- This ring joins a clear dome to the end of an underwater vehicle's hull and carries the chassis inside. Quantity: 120 a year.
- Zero is the hull's end; positive is outward.
- Hull: 110 mm outside, bored 105.5 mm for 11 mm, with a 0.5 mm chamfer at the mouth, so its end face starts at 106.5 mm. It is bored after welding, but may still be slightly out of round.
- Dome: flange 104.4 mm across and 4 mm thick, 90 mm inside, with its back at +8. O-ring 94 x 2.
- Union nut over the flange: M106 x 1, from +2.2 to +8.4.
- Chassis ring: 89.4 mm across, back face at +2, four M3 screws on an 81 mm circle at 45 degrees to the vertical. Its tray, 82 mm wide and 16 mm below the axis, passes through the seat.
- Camera bracket: M3 screws 41 mm above and below the axis, also at +2. At the stern it and a tray leg bring about 9 W, which must reach the water.
- Load: 1.5 MPa outside, about 13 kN inward. Sea water.

Heat and 13 kN both have to reach the hull, so the seat is 6061, turned from thick-walled tube, milled inside and anodised.

A 110 mm collar, 2 mm thick, rests on the hull's end and takes the load there at about 22 MPa. The glue only seals and locates. The spigot is 105.2 mm across, which leaves a 0.15 mm epoxy line to take up what distortion remains after boring.

The O-ring lies in a face groove 1.5 mm deep, a 25% squeeze. The groove's inner wall is at 94 mm, because outside pressure pushes the ring inward.

A full inner flange would block the tray. I mill a window that leaves four lugs of 4 mm radius for the chassis and two ledges for the bracket. All are 4 mm thick with their faces at +2. The ledges reach in to 37.5 mm from the axis, which gives the warm feet a broad metal contact.

The model, in CadQuery:

```python
"""Dome seat."""

from math import acos, cos, degrees, radians, sin, sqrt
import cadquery as cq

SIDES = (-1, 1)  # port, starboard
EDGE = 0.5
HULL_D = 110
HULL_R = HULL_D / 2
SOCKET_D, SOCKET_L = 105.5, 11  # bored ends for the dome seats
SEAT_COLLAR, SEAT_FACE, SEAT_BORE = 2, 8, 90
SEAT_RECESS = 102
SEAT_BOND = 0.15  # epoxy line, which takes up what welding does to the hull
SEAT_THREAD = 106  # M106 x 1
SEAT_RELIEF = (104.6, SEAT_COLLAR, 1.6)
SEAT_GROOVE = (94, 99.4, 1.5)  # inside, outside, depth; O-ring 94 x 2
LUG_PCD, LUG_R, LUG_T, LUG_BLEND = 81, 4, 4, 3.5
LEDGE, LEDGE_SCREW = 37.5, 41  # two ledges take the heat of rear lamp and power board to the water


def polar(r, angle):
    return r * cos(radians(angle)), r * sin(radians(angle))


def circle_of(d, count, first=0):
    return [polar(d / 2, first + k * 360 / count) for k in range(count)]


LUGS = circle_of(LUG_PCD, 4, 45)
HAT_SCREWS = [(0, s * LEDGE_SCREW) for s in SIDES]
SEAT_SPIGOT = [
    (SOCKET_D / 2 - SEAT_BOND - EDGE, 1 - SOCKET_L),
    (SOCKET_D / 2 - SEAT_BOND, 1 + EDGE - SOCKET_L),
    (SOCKET_D / 2 - SEAT_BOND, 0),
    (HULL_R, 0),
]
relief_d, relief_start, relief_width = SEAT_RELIEF
SEAT_NOSE = [
    (HULL_R, SEAT_COLLAR),
    (relief_d / 2, relief_start),
    (relief_d / 2, relief_start + relief_width),
    (SEAT_THREAD / 2, relief_start + relief_width),
    (SEAT_THREAD / 2, SEAT_FACE - 0.7),
    (SEAT_THREAD / 2 - 0.7, SEAT_FACE),
]
LUG_BORE = LUG_PCD - 2 * LUG_R - 1
SEAT_BACK = [
    (SEAT_RECESS / 2, 1 - SOCKET_L),
    (SEAT_RECESS / 2, SEAT_COLLAR - LUG_T),
    (LUG_BORE / 2, SEAT_COLLAR - LUG_T),
]
SEAT_MOUTH = [
    (LUG_BORE / 2, SEAT_COLLAR),
    (SEAT_BORE / 2, SEAT_COLLAR),
    (SEAT_BORE / 2, SEAT_FACE - EDGE),
    (SEAT_BORE / 2 + EDGE, SEAT_FACE),
]


def seat_window():
    """The opening that leaves four lugs and two ledges."""
    rim, lug = SEAT_BORE / 2 - EDGE, LUG_PCD / 2
    ring, apart, (x, y) = rim - LUG_BLEND, LUG_R + LUG_BLEND, LUGS[0]
    start = 45 - degrees(acos((ring ** 2 + lug ** 2 - apart ** 2) / (2 * ring * lug)))
    blend = (x - sqrt(apart ** 2 - (LEDGE - LUG_BLEND - y) ** 2), LEDGE - LUG_BLEND)

    def touch(centre):
        return tuple(a + (b - a) * LUG_R / apart for a, b in zip((x, y), centre))

    corner = [polar(rim, start), touch(polar(ring, start)), touch(blend), (blend[0], LEDGE)]
    window = cq.Workplane("XY").moveTo(blend[0], -LEDGE)
    for s in (1, -1):
        a, b, c, d = [(s * px, s * py) for px, py in corner]
        window = (
            window
            .radiusArc((c[0], -c[1]), -LUG_BLEND)
            .radiusArc((b[0], -b[1]), LUG_R)
            .radiusArc((a[0], -a[1]), -LUG_BLEND)
            .radiusArc(a, -rim)
            .radiusArc(b, -LUG_BLEND)
            .radiusArc(c, LUG_R)
            .radiusArc(d, -LUG_BLEND)
            .lineTo(-d[0], d[1])
        )
    return window.close()


seat = (
    cq.Workplane("XZ")
    .polyline(SEAT_SPIGOT + SEAT_NOSE + (SEAT_BACK + SEAT_MOUTH)[::-1])
    .close()
    .revolve(360, (0, 0, 0), (0, 1, 0))
)
oring_groove = (
    cq.Workplane("XY", origin=(0, 0, SEAT_FACE))
    .circle(SEAT_GROOVE[1] / 2)
    .circle(SEAT_GROOVE[0] / 2)
    .extrude(-SEAT_GROOVE[2])
)
screws = cq.Workplane("XY").pushPoints(LUGS + HAT_SCREWS).circle(3 / 2).extrude(LUG_T, both=True)

result = seat.cut(oring_groove).cut(seat_window().extrude(LUG_T, both=True)).cut(screws)
```
